The main key switch of a cleaning robot needs a housing on the back of the shell, on the centre line, where someone standing behind can reach it. With heights from the floor, the key's axis meets the housing's face at 946 mm; the switch has a 19 mm barrel reaching 26 mm behind that face and a 27 mm bezel, and its leads enter the shell through a 24 mm hole behind it. The shell is curved and leans about 6.6 degrees, a rubber cover ends below at 916.5 mm, and a handle bar passes above at 973 mm and may sag onto the housing when leaned on with 400 N. Water runs down the shell, and 1,000 a year are built.

Water from above decides the face. It looks 14 degrees downward, so drops don't run into the key. A rib 2.4 mm thick arches over the bezel, stands 4 mm out and is open below.

The housing is an injection-moulded ABS box with 3 mm walls, open toward the shell. Where the sides turn out under the top corners, a sagging bar would load the wall, so the corner of the room inside lies at 964.3 mm there, which leaves about 2.8 mm. At 961.3 mm, 3 mm lower, it would leave only 1.4 mm. Its rim follows the shell's curve with 0.15 mm left for glue. The face stands 40 mm off the shell, which takes the 26 mm barrel and leaves room for the leads to bend. The switch goes through a 19.2 mm hole, drilled in a jig because it lies 14 degrees off the mould's draw, and is held by its own nut from behind.

In outline it narrows from 168 mm under the handle to 90 mm at the foot, both to sharp corners, with a shallow notch in the foot. Rounded, the top corners leave it 158 mm wide. The sides have 0.7 degrees of draft. The top clears the handle by about 2 mm. Whether it bears the sagging bar without cracking its glue line has to be tested.

CAD program (build123d, mm):

```python
"""Housing of the key switch, under the handle. X points to the robot's right, y forward and z up, from the floor under the middle of the drive axle."""

import math
from functools import cache
from build123d import *
from build123d.topology import SkipClean

WALL, THIN = 4, 3  # large shells, small covers
BOND = 0.15  # bond line under covers
LEAN = math.tan(math.radians(1))  # draft of the flanks
WAIST = 105  # y at which the oval of the back runs into the flank
BACK = [  # z, half width, y of the back, fullness of the oval
    (30, 315, -238, 2.15), (200, 314, -238, 2.15), (400, 309.5, -234, 2.15), (600, 299, -223, 2.05),
    (700, 291.5, -213, 2.0), (800, 280.5, -201, 2.0), (870, 270, -192, 2.15), (950, 255, -183, 2.65), (1040, 236, -172, 3.05)]
LAP = WALL + 0.3  # the shell behind the housing lies this far inside the surface that BACK gives
KEY_Z, KEY_GUARD, KEY_NOTCH = 946, (19, 4), (26, 4)  # half width of the arch round the key and how far it stands out, half width and height of the notch under it
CUT, KEEP = Mode.SUBTRACT, Mode.INTERSECT


def block(x, y, z):
    """A box between two values on each axis."""
    return Solid.make_box(abs(x[1] - x[0]), abs(y[1] - y[0]), abs(z[1] - z[0]), Plane((min(x), min(y), min(z))))


def rod(d, start, end, place=Location(), draft=0):
    """A round bar along the z axis of place, d across at start; with draft it narrows toward end."""
    plane = Plane(place * Pos(0, 0, start) * Rot(0 if end > start else 180, 0, 0))
    length = abs(end - start)
    if draft:
        return Solid.make_cone(d / 2, d / 2 - length * math.tan(math.radians(draft)), length, plane)
    return Solid.make_cylinder(d / 2, length, plane)


def outline(points):
    """A face through corners (u, v) or (u, v, radius)."""
    face = Face(Wire.make_polygon([p[:2] for p in points]))
    for u, v, radius in (p for p in points if len(p) > 2):
        face = face.fillet_2d(radius, [min(face.vertices(), key=lambda c: math.hypot(c.X - u, c.Y - v))])
    return face if face.normal_at().Z > 0 else -face


def mirrored(half):
    """Corners of a symmetric outline from those of its right half."""
    return half + [(-p[0], *p[1:]) for p in reversed(half) if p[0]]


def prism(face, plane, start, end, draft=0):
    """A face drawn on plane, extruded from start to end along the plane's normal; with draft it narrows toward end."""
    base, way = plane.offset(start) * face, plane.z_dir * (end - start)
    if not draft:
        return Solid.extrude(base, way)
    inset = abs(end - start) * math.tan(math.radians(draft))
    return Solid.make_loft([base.outer_wire(), plane.offset(end) * face.outer_wire().offset_2d(-inset, kind=Kind.INTERSECTION)], ruled=True)


def smooth(rows, z):
    """The values of a table at z, on a smooth curve through its rows."""
    k = max(0, min(sum(row[0] <= z for row in rows) - 1, len(rows) - 2))
    before, a, b, after = rows[max(k - 1, 0)], rows[k], rows[k + 1], rows[min(k + 2, len(rows) - 1)]
    h = b[0] - a[0]
    t = (z - a[0]) / h
    return [(1 + 2 * t) * (1 - t) ** 2 * a[i] + t * t * (3 - 2 * t) * b[i]
            + h * t * (1 - t) * ((1 - t) * (b[i] - before[i]) / (b[0] - before[0]) - t * (after[i] - a[i]) / (after[0] - a[0]))
            for i in range(1, len(a))]


def oval(a, b, fullness, angle):
    s, c = math.sin(math.radians(angle)), math.cos(math.radians(angle))
    r = (abs(s) ** fullness + abs(c) ** fullness) ** (-1 / fullness)
    return a * r * s, b * r * c


def bow(half):
    """A closed section: a curve through the points of its right half and their mirror images, and its chord."""
    points = [Vector(-p.X, p.Y, p.Z) for p in half[:0:-1]] + half
    return Wire([Edge.make_spline(points, parameters=list(range(len(points)))), Edge.make_line(points[-1], points[0])])


QUARTER, STATIONS = 12, 17  # stations round a quarter oval, and with those on the straight flank


def back_point(k, z, inset=0, proud=0, fuller=0, wider=0):
    a, y, n = smooth(BACK, z)
    if k > QUARTER:
        run = (k - QUARTER) * 47
        return Vector(a + wider - inset + LEAN * run, WAIST + run, z)
    x, depth = oval(a + wider - inset, WAIST - y + proud - inset, n + fuller, 90 * k / QUARTER)
    return Vector(x * (1 - LEAN * depth / a), WAIST - depth, z)


@cache
def plain_back(inset, low=560, high=1040, proud=0):
    heights = [low + (high - low) * i / 12 for i in range(13)]
    return Solid.make_loft([bow([back_point(k, z, inset, proud) for k in range(STATIONS)]) for z in heights])


def shelled(outer, room, side=None):
    """A moulding: its outer body less its room, as far as its parting."""
    with SkipClean(), BuildPart() as moulding:
        add(outer)
        add(room, mode=CUT)
        if side:
            add(side, mode=KEEP)
    return moulding.part


def lifted(place, height):
    return place * Pos(0, 0, height)


BEHIND = Plane.XZ  # its normal points aft
KEY_SWITCH = Pos(0, -219, KEY_Z) * Rot(104, 0, 0)


def handle_mount_forms():
    def body(inset):
        top, foot = 972.5 - inset, 917 + inset
        shape = outline(mirrored([(84 - 4 * inset, top, 1.5), (64 - inset, top - 10 + 1.6 * inset, 12), (45 - 0.6 * inset, foot, 14 - inset),  # the room's corner lies high, to keep the wall thick where the sides turn out
                                  (KEY_NOTCH[0] + 0.6 * inset, foot), (KEY_NOTCH[0] - 2 + 0.6 * inset, foot + KEY_NOTCH[1])]))
        with BuildPart() as mount:
            add(prism(shape, BEHIND, 150, 240, 0.7))
            add(lifted(KEY_SWITCH, -inset) * block((-150, 150), (-150, 150), (0, 60)), mode=CUT)
        return mount.part

    def arch(half, foot, start, end):
        return prism(outline(mirrored([(half, foot), (half, KEY_Z + half, half - 0.5)])), BEHIND, start, end, 1)

    guard = arch(KEY_GUARD[0], 923, 208, 236) - arch(KEY_GUARD[0] - 2.4, 915, 238, 206) - lifted(KEY_SWITCH, KEY_GUARD[1]) * block((-50, 50), (-50, 50), (0, 40))
    return body(0) + guard, body(THIN), block((-150, 150), (-300, -140), (880, 1010)) - plain_back(LAP - BOND)


HANDLE_MOUNT_HOLES = [(lifted(KEY_SWITCH, 2), 19.2, 8)]
body = shelled(*handle_mount_forms())
holes = HANDLE_MOUNT_HOLES

with SkipClean(), BuildPart() as piece:
    add(body)
    add([rod(d, 0, -depth, place) for place, d, depth, *_ in holes], mode=CUT)

result = piece.part
```
